The propeller of our cargo drone needs a seat on top of the motor. The motor's cap is 3 mm thick, and under it the shaft's flange, 5 mm thick, has four M4 threads on a 28 mm circle. A 9.97 mm pilot on the shaft rises through the cap to 35 mm above it.

Propellers have a 10 mm bore and four M5 screws, also on a 28 mm circle, and want at least 15 mm of pilot. Their root must lie flat. Peak torque is 13.4 N m, and thrust averages 244 N, pulling away from the motor or pushing toward it. Propellers are changed often, in the field. Eight to an aircraft makes 400 a year.

Both screw patterns share the 28 mm circle, so I turn one 45 degrees against the other. Four M4 x 20 screws hold the hub through the cap to the shaft's flange. Their heads sit 4.5 mm deep in counterbores, half a millimetre below the face, so the propeller lies flat. Between them are four blind M5 threads with 8 mm engaged. About 4.5 mm of metal remains between a counterbore and its neighbouring thread.

At peak torque each screw passes 13.4 / 0.014 / 4 = 240 N, which is little. The threads wear from frequent changes, so the material is 7075-T6.

The hub is 40 mm across on a 46 mm foot, and 17 mm high. That holds the blind holes and leaves 18 mm of pilot for the propeller. It is turned and its bore reamed to 10 mm in one chucking, so it runs true, then drilled and tapped on the mill.

CAD program (build123d, mm):

```python
"""Propeller hub."""

import math
from functools import cache
from build123d import *

PITCH = {3: 0.5, 4: 0.7, 5: 0.8, 6: 1, 8: 1.25}
CORE = {3: 2.5, 4: 3.3, 5: 4.2, 6: 5, 8: 6.8}
CLEAR = {3: 3.4, 4: 4.5, 5: 5.5, 6: 6.6}
RUN_OUT = 2  # pitches of thread past a screw's tip, and of drilled hole past the thread
DRILL_POINT = 0.3  # times the diameter
LEAD_IN = 0.5
HUB_D, HUB_H, HUB_FOOT_D, HUB_FOOT_H = 40, 17, 46, 2.5
PILOT_D = 10
HUB_BOLTS = 28
HUB_TURN = 22.5
HUB_COUNTERBORE = 7.5
HUB_SINK = 4.5
PROP_THREAD = 8
HIGH = (Align.CENTER, Align.CENTER, Align.MAX)


def polar(radius, angle):
    return radius * math.cos(math.radians(angle)), radius * math.sin(math.radians(angle))


def circle_of(diameter, count, first):
    return [polar(diameter / 2, first + 360 * k / count) for k in range(count)]


def thread_depth(size, engaged):
    return engaged + RUN_OUT * PITCH[size]


def drill_depth(size, engaged):
    return engaged + 2 * RUN_OUT * PITCH[size]


def sunk(diameter, depth):
    Cylinder(diameter / 2, depth, align=HIGH, mode=Mode.SUBTRACT)


def drilled(diameter, depth):
    sunk(diameter, depth)
    with Locations((0, 0, -depth)):
        Cone(0, diameter / 2, DRILL_POINT * diameter, align=HIGH, mode=Mode.SUBTRACT)


def tapped(size, engaged):
    drilled(CORE[size], drill_depth(size, engaged))
    sunk(size, thread_depth(size, engaged))


def revolved(points):
    """A half section of (radius, z), ready to revolve."""
    with BuildSketch(Plane.XZ) as section:
        Polygon(*points, align=None)
    return section.sketch


HUB_HOLES, PROP_HOLES = circle_of(HUB_BOLTS, 4, HUB_TURN), circle_of(HUB_BOLTS, 4, -HUB_TURN)


def hub_profile():
    r, foot, bore, c = HUB_D / 2, HUB_FOOT_D / 2, PILOT_D / 2, LEAD_IN
    return [(bore + c, 0), (foot, 0), (foot, HUB_FOOT_H), (r, HUB_FOOT_H), (r, HUB_H - c), (r - c, HUB_H), (bore, HUB_H), (bore, c)]


@cache
def make_propeller_hub():
    with BuildPart() as hub:
        revolve(revolved(hub_profile()), Axis.Z)
        with Locations(*[(x, y, HUB_H) for x, y in HUB_HOLES]):
            sunk(CLEAR[4], HUB_H)
            sunk(HUB_COUNTERBORE, HUB_SINK)
        with Locations(*[(x, y, HUB_H) for x, y in PROP_HOLES]):
            tapped(5, PROP_THREAD)
    return hub.part


result = make_propeller_hub()
```
